- Eight a year, for a spacecraft's boom spool: the roller runs on a coil of springy metal strip and keeps it from loosening.
- It turns on a fixed 2 mm steel pin, held in two cheeks 24 mm apart.
- The coil is 74 mm across when full and 32 mm when empty, and turns at 4.3 rpm for about six minutes a run.
- It is pressed on with 16 N at most.
- A drum wall stands 9.4 mm outside the full coil.
- Vacuum, -20 to +50 °C; grease must not reach the strip.

With no grease allowed, the roller itself has to be the bearing. Acetal runs dry on steel and doesn't scratch the strip. The load is small: 16 N over 2 x 23.8 mm of pin is 0.34 MPa, at 4.3 × 74/6 = 53 rpm.

I make it 6 mm across. That leaves 3.4 mm to the drum wall and a wall of almost 2 mm round the bore. The bore is 2.1 mm, so it stays free on the pin when the plastic shrinks or swells with temperature.

The length is 23.8 mm, 0.2 less than the gap between the cheeks. It is turned from rod in one setting, and both ends have 0.3 mm chamfers so that no sharp edge marks the strip.

The model, in CadQuery:

```python
"""Coil roller."""

import cadquery as cq

LEAD_IN = 0.3
RUN = 2.1
ROLLER_D = 6
ROCKER_H = 34
CHEEK = 5

d = ROLLER_D
length = ROCKER_H - 2 * CHEEK - 0.2

result = (
    cq.Workplane("XY")
    .circle(d / 2)
    .circle(RUN / 2)
    .extrude(length / 2, both=True)
    .faces("<Z or >Z")
    .edges(cq.selectors.RadiusNthSelector(-1))
    .chamfer(LEAD_IN)
)
```
